On the nose of a 48 V robot, two copper bars meet the sprung contacts of a docking station. A relay keeps them dead off the dock. They need an insulating mount on the plastic body.

Datum: centre of the mount.
- Body wall 3.3 mm thick, with a window at least 84.6 x 64.6 mm whose sawn ends are rough and must be hidden; the round saw leaves them bevelled, narrowest on the inside and up to 91 mm apart on the outside
- Bars 68 x 18 x 4 mm, corners R3.5, lying level, centred 20 mm above and below the datum
- Each bar has two M5 countersunk screws 48 mm apart; a nut 8 mm across flats and 2.5 mm high must clamp each screw directly to its bar, so that no plastic lies in the current's way
- The screws run on through a backing plate inside the wall
- Bars must stand proud of the mount
- 20 A; repeated light knocks from docking
- 200 a year

Acetal insulates, is tough and mills cleanly. At 200 a year a mould wouldn't pay, and pockets on one face with a spigot on the other suit two milling set-ups.

The front is 96 x 76 mm and 3 mm thick. A spigot of 84 x 64 mm, 2 mm deep, centres it in the window with 0.3 mm play above and below. Sideways the bevel leaves it about 1.2 mm at each end. Even pushed to one side, the 6 mm lip around it covers the sawn ends.

Each bar lies in a pocket 2 mm deep with 0.4 mm play, so it can't turn and still stands 2 mm proud for the dock's contacts. Between the bars 22 mm of distance remains.

Under each pocket 3 mm of plastic is left. Four 10.5 mm holes go right through it: an M5 nut, 9.2 mm over its corners, sits inside and tightens against the copper itself. If the plastic creeps, the joint that carries the current stays tight.

The part in OpenSCAD (millimetres):

```openscad
// Charging plate.

$fn = 96;

CHARGE_W = 96;
CHARGE_H = 76;
CHARGE_T = 3;
CHARGE_R = 2;
CHARGE_LIP = 6;
CHARGE_SPIGOT = 2;
BAR_L = 68;
BAR_H = 18;
BAR_R = 3.5;
BAR_PITCH = 40;
BAR_SCREWS = 48;
BAR_SUNK = 2;
BAR_PLAY = 0.4;
BAR_NUT_HOLE = 10.5;

eps = 0.01;

module rounded_rect(w, h, r) {
    offset(r = r)
        square([w - 2 * r, h - 2 * r], center = true);
}

difference() {
    union() {
        linear_extrude(CHARGE_T)
            rounded_rect(CHARGE_W, CHARGE_H, CHARGE_R);

        // spigot in the shell's window
        translate([0, 0, -CHARGE_SPIGOT])
            linear_extrude(CHARGE_SPIGOT + eps)
                rounded_rect(CHARGE_W - 2 * CHARGE_LIP, CHARGE_H - 2 * CHARGE_LIP, CHARGE_R);
    }

    for (k = [-1, 1])
        translate([0, k * BAR_PITCH / 2, 0]) {
            translate([0, 0, CHARGE_T - BAR_SUNK])
                linear_extrude(BAR_SUNK + eps)
                    rounded_rect(BAR_L + 2 * BAR_PLAY, BAR_H + 2 * BAR_PLAY, BAR_R);

            for (i = [-1, 1])
                translate([i * BAR_SCREWS / 2, 0, -CHARGE_SPIGOT - eps])
                    cylinder(d = BAR_NUT_HOLE, h = CHARGE_SPIGOT + CHARGE_T + 2 * eps);
        }
}
```
